This is the round floor of a food delivery robot of 71 kg laden, 200 a year, over wet floors: castors and drive units hang below; batteries, decks and skirt stand on top. From its centre, y rearward, it meets a welded hoop of 291 mm inside radius; castors at (±128, -205) and (±172, 170), each by four M6 on 38 x 38, turned toward the centre; M8 pillars at (±105, ±92); pivot blocks' M6 at x ±150 and ±180, y -134 and -116; the skirt's six M5 on a 556 circle from 30 degrees, which wander 2 mm radially; a battery tray at (0, 148), its strap's M6 at (±10, 243.5); M4 sensor screws at (±45, -177) and (±42, -115); and a 22 mm cable hole at (75, -145). Drive units drop out downward: 60 mm motors along x, arms from x ±135 to ±195, y -102 to 75, wheels 127 x 35 at x ±220.

The plate must weld to the hoop and hold many threads in exact places, so I laser cut it from 4 mm S235 and powder coat it after welding.

The drive units set its main shape. One stepped opening, 486 mm wide, follows them: ±38 mm beside the motors leaves 8 mm, and ±70 mm at the wheels leaves 6.5 mm in front and behind. That nearly parts the plate in two. About 38 mm of rim remains at the opening's outer corners, and there I count on the welded hoop to stiffen it.

Four millimetres is thin for M6 threads under castors, so 26 holes of 8.7 mm take self-clinching nuts. The lightly loaded M4 holes are tapped in the plate. The pillars get 9 mm clearance holes.

The skirt's screws pass through radial slots 9.5 x 5.5 mm, which give an M5 screw 2 mm each way. A further opening, 133 x 97 mm, lies under the battery tray.

The part in build123d (millimetres):

```python
"""Chassis plate."""

import math
from build123d import *

def up(x, y, z):
    return Location((x, y, z))


def lying(at, z):
    """at: x, y and so many degrees about z."""
    return Location((*at[:2], z), (0, 0, at[2]))


def laid(at, spots):
    """Where the spots of a part fall that lies there."""
    return [tuple((lying(at, 0) * up(x, y, 0)).position)[:2] for x, y in spots]


def four(x, y, y0=0):
    return [(i * x, y0 + j * y) for i in (-1, 1) for j in (-1, 1)]


def two(x, y=0):
    return [(-x, y), (x, y)]


def circle(d, count, start=0):
    return [(d / 2 * math.cos(a), d / 2 * math.sin(a)) for k in range(count) for a in [math.radians(start + 360 * k / count)]]


CLEAR = {3: 3.4, 4: 4.5, 5: 5.5, 6: 6.6, 8: 9}
CLINCH = {3: (4.2, 6.3, 1.5), 4: (5.4, 7.9, 2), 6: (8.7, 11, 4)}  # self-clinching nuts: hole, body, height
SHEET = 2
DECK_T = 4
CHASSIS_R = 291
DRIVE_OPENING = [(120, -38, 38), (206, -103, 78), (243, -70, 70)]  # out to x, from y, to y: motors, swing arms, wheels. Each drive unit drops out through it
HEM_SCREWS, HEM_SLOT = circle(556, 6, 30), 9.5  # radial slots let the skirt swell
CASTORS = [(-128, -205), (-172, 170), (128, -205), (172, 170)]  # as far out as they can swivel inside the hoop: the front pair against tipping under the food trays, which the robot holds out in front, the rear pair against a push from the side
CASTOR_HOLES = four(19, 19)
CASTOR_SEATS = [(x, y, math.degrees(math.atan2(y, x))) for x, y in CASTORS]
CASTOR_SCREWS = [spot for seat in CASTOR_SEATS for spot in laid(seat, CASTOR_HOLES)]
LOWER_PILLARS = four(105, 92)
GROMMET_HOLE = 22
CHASSIS_GROMMET = (75, -145)
BATTERY_Y = 148
TRAY_INSIDE = (183, 157)
STRAP_BACK = TRAY_INSIDE[1] / 2 + 2 * SHEET
STRAP_SCREWS = two(10, STRAP_BACK + 13)
TAPE_Y = -197
BRACKET_SCREWS = two(45, TAPE_Y + 20)
READER = (70, 46, 14)
READER_Y = -115
READER_SCREWS = two(READER[0] / 2 + 7, READER_Y)
SWING_X = 165
PIVOT_Y = -90
BLOCK_SCREWS = four(15, 9, -35)


def pierce(spots, d):
    """Round holes in the sketch that is being drawn."""
    with Locations(*spots):
        Circle(d / 2, mode=Mode.SUBTRACT)


def block_screws():
    return [(x + u, y + v) for side in (1, -1) for x, y in [(side * SWING_X, PIVOT_Y)] for u, v in BLOCK_SCREWS]


def strap_screws():
    return [(x, BATTERY_Y + y) for x, y in STRAP_SCREWS]


with BuildPart() as plate:
    with BuildSketch():
        Circle(CHASSIS_R)
        with BuildSketch(mode=Mode.SUBTRACT) as opening:
            for (x0, *_), (x, front, rear) in zip([(0,), *DRIVE_OPENING], DRIVE_OPENING):
                with Locations(*two((x0 + x) / 2, (front + rear) / 2)):
                    Rectangle(x - x0, rear - front)
            fillet(opening.vertices(), 4)
        with Locations((0, BATTERY_Y)):
            RectangleRounded(TRAY_INSIDE[0] - 50, TRAY_INSIDE[1] - 60, 15, mode=Mode.SUBTRACT)
        with Locations(*[lying((x, y, math.degrees(math.atan2(y, x))), 0) for x, y in HEM_SCREWS]):
            SlotOverall(HEM_SLOT, CLEAR[5], mode=Mode.SUBTRACT)
        pierce(LOWER_PILLARS, CLEAR[8])
        pierce([CHASSIS_GROMMET], GROMMET_HOLE)
        pierce([*CASTOR_SCREWS, *block_screws(), *strap_screws()], CLINCH[6][0])
        pierce([*BRACKET_SCREWS, *READER_SCREWS], 4)
    extrude(amount=DECK_T)

result = plate.part
```
